- Base of a small tracked classroom robot. Datum: front edge y 0, centreline x 0, floor z 0.
- Two drive servos, shafts outward at y 86.5, z 31: case 42 x 20.5 mm, centred at y 76; tabs seat at x ±32.5, holes 48 x 10 mm.
- Drive wheels 62 mm across, x ±43.5 to ±60.5.
- Idlers 40 mm over their rings, 15.5 mm wide, at x ±51.75, y 19.5, z 20, each on a 3 mm axle. The rings pull each back with about 9 N.
- Gripper servo, 23 x 11.5 mm, upright at y 7.9, tabs at z 29; 0.15 N m. A cap holds it down, by one thread-forming M3 screw at x 2, y 19.5; the cap's lug rests at z 30.5.
- Battery box on z 43, with pockets for catches at x ±28.5, y 98 to 104, and nuts at x ±9.5, y 51. 50 N down on its top or up at its rear.
- Line sensors look down at x ±24.2, y 7.5; light sensors at x ±86.5. Each board has one M3 screw: line sensors at x 34.2 and -14.2, y 19.4; light sensors at x 81.5, y 55 and x -81.5, y 38.
- Clear 5 mm seams. Indoors.
- Fits a 200 x 200 mm machine.
- 200 a year.

One PLA print keeps servos, idlers and gripper in line without joints, and at 172 x 125 mm it fits the machine. It prints with its 2 mm plate down; only the rails over the servo windows, and the 7 mm overhangs above the lead slots at the windows' rear ends, need supports.

The plate lies 11.5 mm above the floor. Slots open to the front take the idlers, each between two 5 mm cheeks that support the axle at both ends. The wings outside them carry the light sensors and hang on an 18 mm neck, the most flexible place.

Each servo slides into a window with 0.2 mm clearance a side, in a wall 13 mm thick. Its nuts are pressed into the inner face, so nobody has to hold them. The walls end at z 43 and carry the box directly. Hooks with 4 x 6 mm necks hold its rear down, and two screws through the posts between the walls hold its front.

The gripper servo stands in a close pocket, whose sides take its torque.

The part in CadQuery (millimetres):

```python
"""Chassis."""

import math

import cadquery as cq

M3_CLEAR = 3.4
M3_PILOT = 2.5
M3_SINK = 6
NUT_POCKET = 5.8
NUT_GRIP = 5.4
LOCK_NUT_H = 4
PAST_LOCK = 0.6
FIT, LEAD_IN = 0.2, 0.4
DRIVE_Y, DRIVE_Z = 86.5, 31
IDLER_Y, IDLER_Z = 19.5, 20
PLATE_Z, PLATE_T = 11.5, 2
DECK = PLATE_Z + PLATE_T
SLOT_IN, SLOT_OUT, SLOT_END = 43.5, 60, 41
CHEEK_T, CHEEK_R, CHEEK_TOP = 5, 19.5, 29
AXLE_L, AXLE_HEAD_SINK = 25, 2.5
WING_NOSE_X, WING_X, WING_KNEE_Y, WING_END = 71.5, 86, 39, 59
PEDESTAL_W, PEDESTAL_L, PEDESTAL_TOP = 28.6, 15.8, 29
LUG_X = 2
LUG_Y = 19.5
LUG_D = 8
UNDER_MICRO = 0.25  # room under the claw servo, so that it sits on its tabs
WALL_IN, WALL_SEAT, WALL_OUT, WALL_FRONT, WALL_TOP = 25, 32.5, 38, 43, 43
WALL_CHIN, WALL_UNDERCUT = 26.5, 4
HOOK_X, HOOK_W, HOOK_Y, HOOK_NECK, HOOK_NOSE = 28.5, 4, 98, 6, 3
WALL_BACK, TAB_NUT_SINK, LEAD_ROOM = 109, 3, 5
TAIL = 125  # a skid: it meets the floor when the nose has risen 19 degrees, long before the robot could tip back
POST_FRONT, POST_GAP = 46, 7
TIE_X = 9.5
TIE_Y = 51
TIE_SINK, STANDOFF = 1.5, 1.5
SERVO_L = 42
SERVO_W = 20.5
SERVO_SHAFT = 10.5
SERVO_TAB_L = 54.5
SERVO_HOLES = (48, 10)
GROMMET_L = 2
GROMMET_W = 4.4
TAB_SPREAD = 0.25
SERVO_MID = SERVO_L / 2 - SERVO_SHAFT
SERVO_Y = DRIVE_Y - SERVO_MID
GROMMET_Y = DRIVE_Y + SERVO_SHAFT + GROMMET_L
MICRO_L = 23
MICRO_W = 11.5
MICRO_TAB_T = 1.5
MICRO_LEAD_H = 6
CAP_Z = PEDESTAL_TOP + MICRO_TAB_T
JAW_Y = PEDESTAL_L / 2
PILOT_L = 9.2
BRICK_L = 27
EAR_D = 6.4
SIDE_EAR_X = 10
BRICK_Z = DECK + STANDOFF
LINE_X, LINE_Y, LINE_EAR_Y = 24.2, 2, 17.4
LIGHT_X, LIGHT_EAR_Y, LIGHT_HOLES_Y = 94, 12.5, (38, 55)
OPTIC_Y = 5.5
OPTIC = (10.2, 5.8, 5.5)
BOTTOM = (True, True, False)
SIDES = (1, -1)


def block(xs, ys, zs):
    """A block between two values on each axis."""
    low, high = zip(*map(sorted, (xs, ys, zs)))
    return cq.Workplane("XY", origin=low).box(*(b - a for a, b in zip(low, high)), centered=False)


def funnel(at, width, height):
    """The lead-in of a rectangular mouth that opens along the z of the plane at."""
    return (
        cq.Workplane(at)
        .workplane(offset=-LEAD_IN)
        .rect(width, height)
        .workplane(offset=LEAD_IN)
        .rect(width + 2 * LEAD_IN, height + 2 * LEAD_IN)
        .loft()
    )


def nut_grip(at, depth):
    """The hexagon, with its lead-in, that a nut is pressed into; it opens along the z of the plane at."""
    lead_in = (
        cq.Workplane(at)
        .workplane(offset=-LEAD_IN)
        .polygon(6, NUT_GRIP, circumscribed=True)
        .workplane(offset=LEAD_IN)
        .polygon(6, NUT_GRIP + 2 * LEAD_IN, circumscribed=True)
        .loft()
    )
    return cq.Workplane(at).polygon(6, NUT_GRIP, circumscribed=True).extrude(-depth).union(lead_in)


LINE_SCREWS = [(side * LINE_X + SIDE_EAR_X, LINE_Y + LINE_EAR_Y) for side in SIDES]
LIGHT_SCREW_X = LIGHT_X - LIGHT_EAR_Y
AXLE_HEAD_X = SLOT_OUT + CHEEK_T - AXLE_HEAD_SINK
AXLE_NUT_X = AXLE_HEAD_X - AXLE_L + PAST_LOCK + LOCK_NUT_H
TAB_SCREWS = [(SERVO_Y + a * SERVO_HOLES[0] / 2, DRIVE_Z + b * (SERVO_HOLES[1] / 2 + TAB_SPREAD)) for a in SIDES for b in SIDES]


def hook_outline(play=0, travel=0):
    """Side view of a hook on top of a servo wall, or of its pocket in the battery box."""
    front, back, top = HOOK_Y - play - travel, HOOK_Y + HOOK_NECK + play, WALL_TOP + HOOK_NOSE + 1 + play
    return [(front, WALL_TOP), (back, WALL_TOP), (back + HOOK_NOSE, WALL_TOP + HOOK_NOSE), (back + HOOK_NOSE, top), (front, top)]


def lug_outline():
    """Plan of the lug behind the servo cap and of the boss under it, about their screw."""
    foot = LUG_Y - PEDESTAL_L
    return cq.Sketch().circle(LUG_D / 2).push([(0, -foot / 2)]).rect(LUG_D, foot).reset().clean()


window_y = (SERVO_Y - SERVO_L / 2 - FIT, SERVO_Y + SERVO_L / 2 + FIT)
window_z = (DRIVE_Z - SERVO_W / 2 - FIT, DRIVE_Z + SERVO_W / 2 + FIT)

# Left half: plate with idler slot and wing
chassis = (
    cq.Workplane("XY", origin=(0, 0, PLATE_Z))
    .polyline([(0, 0), (SLOT_IN, 0), (SLOT_IN, SLOT_END), (SLOT_OUT, SLOT_END), (SLOT_OUT, 0), (WING_NOSE_X, 0), (WING_X, WING_KNEE_Y),
               (WING_X, WING_END), (WALL_OUT, WING_END), (WALL_OUT, TAIL), (0, TAIL)])
    .close()
    .extrude(PLATE_T)
    .edges("|Z")
    .edges(cq.selectors.BoxSelector((1, WING_KNEE_Y - 1, 0), (WING_X + 1, TAIL + 1, DECK)))
    .fillet(2)
)

# Cheeks and axle holes
cheek_h = CHEEK_TOP - IDLER_Z
cheek_angle = math.asin(cheek_h / CHEEK_R)
flat_y = CHEEK_R * math.cos(cheek_angle)
mid_y, mid_z = CHEEK_R * math.cos(cheek_angle / 2), CHEEK_R * math.sin(cheek_angle / 2)
for x in (SLOT_IN - CHEEK_T, SLOT_OUT):
    cheek = (
        cq.Workplane("YZ", origin=(x, IDLER_Y, IDLER_Z))
        .moveTo(-CHEEK_R, DECK - IDLER_Z)
        .lineTo(CHEEK_R, DECK - IDLER_Z)
        .lineTo(CHEEK_R, 0)
        .threePointArc((mid_y, mid_z), (flat_y, cheek_h))
        .lineTo(-flat_y, cheek_h)
        .threePointArc((-mid_y, mid_z), (-CHEEK_R, 0))
        .close()
        .moveTo(0, 0)
        .circle(M3_CLEAR / 2)
        .extrude(CHEEK_T)
        .edges(">Z and |Y")
        .chamfer(LEAD_IN)
    )
    chassis = chassis.union(cheek)
chassis = chassis.cut(
    cq.Workplane("YZ", origin=(AXLE_HEAD_X, IDLER_Y, IDLER_Z)).circle(M3_SINK / 2).extrude(AXLE_HEAD_SINK)
).cut(
    cq.Workplane("YZ", origin=(AXLE_NUT_X, IDLER_Y, IDLER_Z)).polygon(6, NUT_POCKET, circumscribed=True).extrude(-LOCK_NUT_H)
)

# Servo wall, undercut for the line sensor's plug: hook for the box, window, recess for the tabs, way for grommet and lead, screw holes
wall = (
    cq.Workplane("YZ", origin=(WALL_IN, 0, 0))
    .polyline([(WALL_FRONT + WALL_UNDERCUT, DECK), (WALL_BACK, DECK), (WALL_BACK, WALL_TOP), (WALL_FRONT, WALL_TOP), (WALL_FRONT, WALL_CHIN),
               (WALL_FRONT + WALL_UNDERCUT, WALL_CHIN - WALL_UNDERCUT)])
    .close()
    .extrude(WALL_OUT - WALL_IN)
)
hook = cq.Workplane("YZ", origin=(HOOK_X, 0, 0)).polyline(hook_outline()).close().extrude(HOOK_W / 2, both=True)
grommet_z = [DRIVE_Z + s * (GROMMET_W / 2 + FIT) for s in SIDES]
chassis = (
    chassis.union(wall)
    .union(hook)
    .cut(block((WALL_IN, WALL_OUT), window_y, window_z))
    .cut(block((WALL_SEAT, WALL_OUT), [SERVO_Y + s * (SERVO_TAB_L / 2 + 2 * FIT) for s in SIDES], window_z))
    .cut(block((WALL_IN, WALL_OUT), (SERVO_Y, GROMMET_Y + LEAD_ROOM), grommet_z))
    .cut(funnel(cq.Plane.named("YZ", (WALL_OUT, SERVO_Y, DRIVE_Z)), SERVO_TAB_L + 4 * FIT, SERVO_W + 2 * FIT))
    .cut(cq.Workplane("YZ", origin=(WALL_IN, 0, 0)).pushPoints(TAB_SCREWS).circle(M3_CLEAR / 2).extrude(WALL_SEAT - WALL_IN))
)

# Grips for the servo's nuts in the inner face; they open into the window and the lead's way, where their walls would be skins
sunk, lip = (WALL_IN, WALL_IN + TAB_NUT_SINK), NUT_GRIP / 3
for y, z in TAB_SCREWS:
    chassis = chassis.cut(nut_grip(cq.Plane(origin=(WALL_IN, y, z), xDir=(0, 1, 0), normal=(-1, 0, 0)), TAB_NUT_SINK))
    chassis = chassis.cut(block(sunk, (y, SERVO_Y), (z - lip, z + lip)))
    if y > SERVO_Y:
        chassis = chassis.cut(block(sunk, (y + lip, SERVO_Y), (z, DRIVE_Z)))

# Post for the battery box, and the bed under the servos
chassis = (
    chassis.union(block((POST_GAP / 2, PEDESTAL_W / 2), (POST_FRONT, window_y[0]), (DECK, WALL_TOP)))
    .union(block((0, POST_GAP / 2), (POST_FRONT, window_y[0]), (DECK, window_z[0])))
    .union(block((0, TIE_X), window_y, (DECK, window_z[0])))
    .copyWorkplane(cq.Workplane(cq.Plane(origin=(TIE_X, TIE_Y, PLATE_Z), xDir=(1, 0, 0), normal=(0, 0, -1))))
    .cboreHole(M3_CLEAR, M3_SINK, TIE_SINK)
)

# Seats of the light sensor and of the line sensor, with the window for its optic
light_holes = [(LIGHT_SCREW_X, y) for y in LIGHT_HOLES_Y]
deck = cq.Workplane("XY", origin=(0, 0, DECK))
chassis = (
    chassis.union(deck.pushPoints(light_holes).circle(EAR_D / 2).extrude(STANDOFF))
    .union(deck.center(LIGHT_X - BRICK_L + 3, sum(LIGHT_HOLES_Y) / 2).rect(3, 12).extrude(STANDOFF))
    .union(deck.center(LINE_X, LINE_Y + BRICK_L - 3).rect(12, 3).extrude(STANDOFF))
    .copyWorkplane(cq.Workplane("XY", origin=(0, 0, BRICK_Z)))
    .pushPoints(light_holes)
    .hole(M3_CLEAR)
    .cut(cq.Workplane("XY", origin=(LINE_X, LINE_Y + OPTIC_Y, PLATE_Z)).box(OPTIC[0] + 1, OPTIC[1] + 1, PLATE_T, centered=BOTTOM))
)
chassis = chassis.mirror("YZ", union=True)

# Both line sensors have their ear on the left
chassis = chassis.union(
    cq.Workplane("XY", origin=(0, 0, DECK)).pushPoints(LINE_SCREWS).circle(EAR_D / 2 - FIT).extrude(STANDOFF)
).cut(
    cq.Workplane("XY", origin=(0, 0, PLATE_Z)).pushPoints(LINE_SCREWS).circle(M3_CLEAR / 2).extrude(BRICK_Z - PLATE_Z)
)

# Pedestal: its pocket takes the micro servo's torque, and a screw in the boss behind it holds the cap down
pedestal = cq.Workplane("XY", origin=(0, JAW_Y, DECK)).box(PEDESTAL_W, PEDESTAL_L, PEDESTAL_TOP - DECK, centered=BOTTOM)
pocket = cq.Workplane("XY", origin=(0, JAW_Y, DECK - UNDER_MICRO)).box(MICRO_L + 2 * FIT, MICRO_W + 2 * FIT, PEDESTAL_TOP, centered=BOTTOM)
lug = cq.Workplane("XY", origin=(LUG_X, LUG_Y, DECK)).placeSketch(lug_outline()).extrude(CAP_Z - DECK)
chassis = (
    chassis.union(pedestal)
    .cut(pocket)
    .union(lug)
    .copyWorkplane(cq.Workplane("XY", origin=(LUG_X, LUG_Y, CAP_Z)))
    .cskHole(M3_PILOT, M3_CLEAR, 90, PILOT_L)
    .cut(funnel(cq.Plane.named("XY", (0, JAW_Y, PEDESTAL_TOP)), MICRO_L + 2 * FIT, MICRO_W + 2 * FIT))
    .cut(cq.Workplane("XY", origin=(0, JAW_Y, PEDESTAL_TOP - 2)).box(PEDESTAL_W, 4.6, 2, centered=BOTTOM))
    .cut(block((-PEDESTAL_W / 2, -MICRO_L / 2), (JAW_Y - 2.6, JAW_Y + 2.6), (DECK + MICRO_LEAD_H - 2.5, PEDESTAL_TOP)))
)

result = chassis
```
